Each leg of a quadcopter glows so that the pilot can read its heading, and this window passes the light. Datum: the rotor's axis, x outward along the arm, z from the ground.

The leg is a hollow oval cone with a 1.1 mm wall. Its outside, as centre x / half-length / half-width: -5.8 / 6.6 / 6.5 at z = 7.5; -4.5 / 8.2 / 8.1 at z = 16; -2.8 / 10.2 / 8.9 at z = 28; -1.2 / 12.0 / 9.5 at z = 37; and, for the slope up to the rim, 0.6 / 14.0 / 10.6 at z = 44. The opening in its outward side has a sill at z = 12, 7.8 mm wide with 1.5 mm corners. It widens to 12.2 mm at the leg's open top, z = 41, which a flat floor later covers. Over the middle of the lens's top edge that floor has a notch for the stub of a cut gate, 3 mm wide and from x = 9 to 12.3.

A lamp board faces outward at x = -5.6, from z = 13.5 to 28. Above z = 27 keep outside a 4.5 mm radius round the axis. The lens goes in from the top, should sit flush outside, and must not be pushed out or in by a finger. 200,000 a year.

A flush lens needs a step: one part that fills the opening and a wider part behind the wall. The front part follows the leg's outer surface with 0.15 mm of gap to the opening's edges. The rear part overlaps those edges by 0.9 mm and lies 0.03 mm inside the wall, where glue holds it. The overlap stops a push from inside, the glue one from outside.

The lens is about 2.35 mm thick in all, which keeps it clear of the rotor's axis. Milky polycarbonate spreads the small lamps over the whole height and takes knocks near the ground.

The rear edges are trimmed by one plane leaning 15.6 degrees, a little less than the leg's front. The curved piece therefore does not wrap back round the leg, and can be drawn outward from a simple mould. Its top ends at z = 40.9, 0.1 mm below the rim, so it cannot hold the floor off. The gate belongs in the middle of that top edge, where its stub stands in the floor's notch.

CAD program (FreeCAD, mm):

```python
"""Leg lens."""

import math
import FreeCAD as App
import Part
from FreeCAD import Vector

POD_FLOOR = 41
LEG_WALL = 1.1
LEG_ROWS = [(7.5, -5.8, 6.6, 6.5), (16, -4.5, 8.2, 8.1), (28, -2.8, 10.2, 8.9), (37, -1.2, 12, 9.5), (POD_FLOOR + 3, 0.6, 14, 10.6)]  # z, centre, half-length, half-width
LEG_WINDOW = (12, 3.9, 6.2)  # sill, half-width there and at the top
LEG_LENS_BACK = (-5.7, 15.6)  # x at the ground (z = 0) and lean of the plane that trims the lens's rear edges
FOOT_X = LEG_ROWS[0][1]


def slope(degrees):
    return math.tan(math.radians(degrees))


def prism(points, way):
    """A closed outline of 3D points, extruded."""
    return Part.Face(Part.makePolygon([*points, points[0]])).extrude(way)


def along(rows, at):
    """The row at any place, on smooth curves through the rows that never overshoot them."""
    rates = [[(v - u) / (b[0] - a[0]) for u, v in zip(a, b)] for a, b in zip(rows, rows[1:])]
    slopes = [rates[0], *([2 * p * q / (p + q) if p * q > 0 else 0 for p, q in zip(a, b)] for a, b in zip(rates, rates[1:])), rates[-1]]
    k = max(0, min(len(rows) - 2, sum(r[0] <= at for r in rows) - 1))
    h = rows[k + 1][0] - rows[k][0]
    t = (at - rows[k][0]) / h
    return [(1 + 2 * t) * (1 - t) ** 2 * a + t * (1 - t) ** 2 * h * p + t * t * (3 - 2 * t) * b + t * t * (t - 1) * h * q for a, b, p, q in zip(rows[k], rows[k + 1], slopes[k], slopes[k + 1])]


def stations(first, last, count):
    return [first + (last - first) * k / (count - 1) for k in range(count)]


def ellipse(centre, long, wide):
    """A level ellipse; its major axis may lie along x or y."""
    x, y = Vector(long, 0, 0), Vector(0, wide, 0)
    if wide > long:
        curve = Part.Ellipse(centre + y, centre - x, centre)
    else:
        curve = Part.Ellipse(centre + x, centre + y, centre)
    return Part.Wire([curve.toShape()])


def leg_cone(inset):
    sections = [ellipse(Vector(x, 0, z), long + 0.01 - inset * 1.03, wide - inset) for z, x, long, wide in (along(LEG_ROWS, z) for z in stations(LEG_ROWS[0][0] + inset, LEG_ROWS[-1][0], 7))]
    return Part.makeLoft(sections, True, False, False, 8)


def leg_window(grow):
    sill, low, high = LEG_WINDOW
    x, bottom, top = FOOT_X + 2, sill - grow, POD_FLOOR + 1
    window = prism([Vector(x, low + grow, bottom), Vector(x, high + grow, top), Vector(x, -high - grow, top), Vector(x, -low - grow, bottom)], Vector(20 - x, 0, 0))
    # the two long edges at the sill
    edges = [e for e in window.Edges if abs(e.CenterOfMass.z - bottom) < 1e-4 and e.BoundBox.XLength > 20]
    return window.makeFillet(1.5 + grow, edges)


def behind_leg_lens(shift=0):
    x, lean = LEG_LENS_BACK
    return prism([Vector(-40, -40, -10), *(Vector(x + shift + z * slope(lean), -40, z) for z in (-10, 70)), Vector(-40, -40, 70)], Vector(0, 80, 0))


lens = leg_cone(LEG_WALL + 0.03).common(leg_window(0.9))
lens = lens.fuse(leg_cone(0).common(leg_window(-0.15)))
above = Part.makeBox(60, 40, 50 - (POD_FLOOR - 0.1), Vector(-40, -20, POD_FLOOR - 0.1))
for tool in (leg_cone(LEG_WALL + 1.25), behind_leg_lens(), above):
    lens = lens.cut(tool)

result = lens
Part.show(result)
```
